At one station of a transport loop, a 19 mm roller with an upright axis swings in from outside and must fix the carriage along its travel without play, against 200 N. This block on the carriage's edge receives it: measured from the edge's middle, at the level of the carriage's underside, the locked roller's axis is 18.5 mm out, it touches from 0 to 10 mm up, and it is pushed in with about 190 N. The edge offers M5 threads at ±52.5 mm and 5 mm dowels at ±25 mm that stand out 8 mm, all 11 mm up; the withdrawn roller leaves 40 mm free in front of the edge. The block also holds a 6 mm sensor pin, 61 mm to one side and 8.5 mm out, that hangs 18 mm down. We need 160 a year.

To remove play the roller has to wedge, so the pocket's flanks open by 8° a side and its bottom stays 1.3 mm clear of the roller. With 190 N behind it, each flank carries 190 / (2 sin 8°) = 680 N, and one flank would only unload at about 1,350 N along the travel.

That line contact repeats at every lock, so the block is 42CrMo4: milled, hardened, ground and blackened.

Two horns reach 28.5 mm out, inside the 40 mm available. They are 9 mm thick at the mouth and have rounded tips. The foot is 17 mm deep and 132 mm long, to reach the screws and the sensor pin.

The dowels place the pocket, in holes only 0.02 mm over size; the M5 screws just clamp. There is a pin hole at each end, so the sensor pin can go on either side.

CAD program (CadQuery, mm):

```python
"""Lock cam. Origin on the face against the carriage, in its underside; the pocket opens toward -y."""

import math
import cadquery as cq

PRESS_IN_STEEL = 0.01
CAR_W = 185
CAR_Z = 39
OUTER_WHEELS = 105
KEY_Z = 50
CAM_L, CAM_T, CAM_H, CAM_HORN, CAM_HORN_X, CAM_FOOT_X, CAM_ROUND = 132, 17, 17, 28.5, 20, 31, 3.2
CAM_SCREWS, CAM_SINK_D, CAM_SINK = OUTER_WHEELS, 9, 4
CAM_TAPER, CAM_RELIEF = 8, 1.5  # the roller wedges between the pocket's flanks, clear of its bottom
CAM_PINS = 50
CAM_PIN_D = 5
CAM_PIN_OUT = 8
CAM_PIN_PLAY = 0.02
FLAG_X = 61
FLAG_D = 6
LOCK_OUT = 111
ROLLER_D = 19
CLEAR = {3: 3.4, 4: 4.5, 5: 5.5, 6: 6.6, 8: 9, 10: 11}


def polar(r, degrees):
    return r * math.cos(math.radians(degrees)), r * math.sin(math.radians(degrees))


def mirrored(half):
    return [*half, *[(-x, y) for x, y in reversed(half)]]


CAM_POCKET_Y = LOCK_OUT - CAR_W / 2 - CAM_RELIEF  # centre and radius of the pocket's bottom
CAM_POCKET_R = ROLLER_D / 2 - CAM_RELIEF * math.sin(math.radians(CAM_TAPER))

(tx, ty), (dx, dy) = polar(CAM_POCKET_R, CAM_TAPER), polar(CAM_HORN, CAM_TAPER - 90)

pocket = (
    cq.Workplane("XY", origin=(0, -CAM_POCKET_Y, 0))
    .moveTo(tx + dx, ty + dy)
    .lineTo(tx, ty)
    .threePointArc((0, CAM_POCKET_R), (-tx, ty))
    .lineTo(-tx - dx, ty + dy)
    .close()
    .extrude(CAM_H)
)

cam = (
    cq.Workplane("XY")
    .polyline(mirrored([(CAM_HORN_X, -CAM_HORN), (CAM_FOOT_X, -CAM_T), (CAM_L / 2, -CAM_T), (CAM_L / 2, 0)]))
    .close()
    .extrude(CAM_H)
    .cut(pocket)
)
cam = cam.edges("|Z and <Y").fillet(CAM_ROUND)
cam = cam.edges("|Z").filter(lambda e: abs(abs(e.Center().x) - CAM_FOOT_X) < 0.01).fillet(2 * CAM_ROUND)

cam = (
    cam.copyWorkplane(cq.Workplane("ZX"))
    .pushPoints([(KEY_Z - CAR_Z, s * CAM_PINS / 2) for s in (-1, 1)])
    .hole(CAM_PIN_D + CAM_PIN_PLAY, CAM_PIN_OUT + 1)
)
cam = (
    cam.copyWorkplane(cq.Workplane("XZ", origin=(0, -CAM_T, 0)))
    .pushPoints([(s * CAM_SCREWS / 2, KEY_Z - CAR_Z) for s in (-1, 1)])
    .cboreHole(CLEAR[5], CAM_SINK_D, CAM_SINK, CAM_T)
)
cam = (
    cam.copyWorkplane(cq.Workplane("XY", origin=(0, 0, CAM_H)))
    .pushPoints([(s * FLAG_X, -CAM_T / 2) for s in (-1, 1)])
    .hole(FLAG_D - PRESS_IN_STEEL, CAM_H)
)

result = cam
```
